- Covers the raw edge of a hole sawn in a pickup's bed, round a steel hitch socket.
- Datum: the socket's axis, at the bed's surface.
- The hole is 76 mm across and may be 2 mm off centre.
- The socket's neck is 58 mm across. Its head, 65 mm across, has its underside 14.8 mm above the bed.
- The ring goes onto the neck from below, before the socket is lowered in. After that it must not come off, though nothing fixes it.
- It carries no working load, only boots and sliding cargo.
- Sun, rain, frost and road salt.
- 12,000 a year.

The head can do the fastening. A 59.2 mm bore slides over the 58 mm neck but cannot pass the 65 mm head, so the ring lies loose and captive. At 11 mm high it has 3.8 mm of float and settles on the bed.

The outside is 89 mm. The rim's inner edge is 83 mm across, so even with the ring pushed aside and the hole off centre it still lands on sheet metal. The cone sheds boots and cargo better than an upright edge.

ASA keeps its colour in sunlight and is injection moulded in black, with no painting. The ring is hollow underneath with walls of about 2.5 mm, so it cools evenly without sink marks. The bore opens downward by 2° and there is no undercut, so a simple two-part mould releases it.

The model, in CadQuery:

```python
"""Trim ring. A hollow cone that covers the sawn edge of the hole in the truck's bed."""

from math import radians, tan
import cadquery as cq

NECK_D = 58  # the socket's neck, which the ring lies round
EDGE_R = 1
RING_D, RING_TOP_D, RING_BORE, RING_H, RING_EDGE = 89, 63, NECK_D + 1.2, 11, 1
RING_WALL, RING_DRAFT = 2.5, 2  # hollow underneath

bore, top, rim = RING_BORE / 2, RING_TOP_D / 2, RING_D / 2
lean = tan(radians(RING_DRAFT))
lip = RING_H - RING_WALL

section = (
    cq.Sketch()
    .polygon([
        (rim, 0), (rim - lean * RING_EDGE, RING_EDGE), (top, RING_H), (bore, RING_H),
        (bore + lean * RING_WALL, lip), (top - 0.5, lip), (rim - RING_WALL - 0.5, 0), (rim, 0),
    ])
    .vertices(
        cq.selectors.NearestToPointSelector((top, RING_H, 0))
        + cq.selectors.NearestToPointSelector((top - 0.5, lip, 0))
    )
    .fillet(2 * EDGE_R)
    .reset()
)
ring = cq.Workplane("XZ").placeSketch(section).revolve(360, (0, 0, 0), (0, 1, 0))

result = ring
```
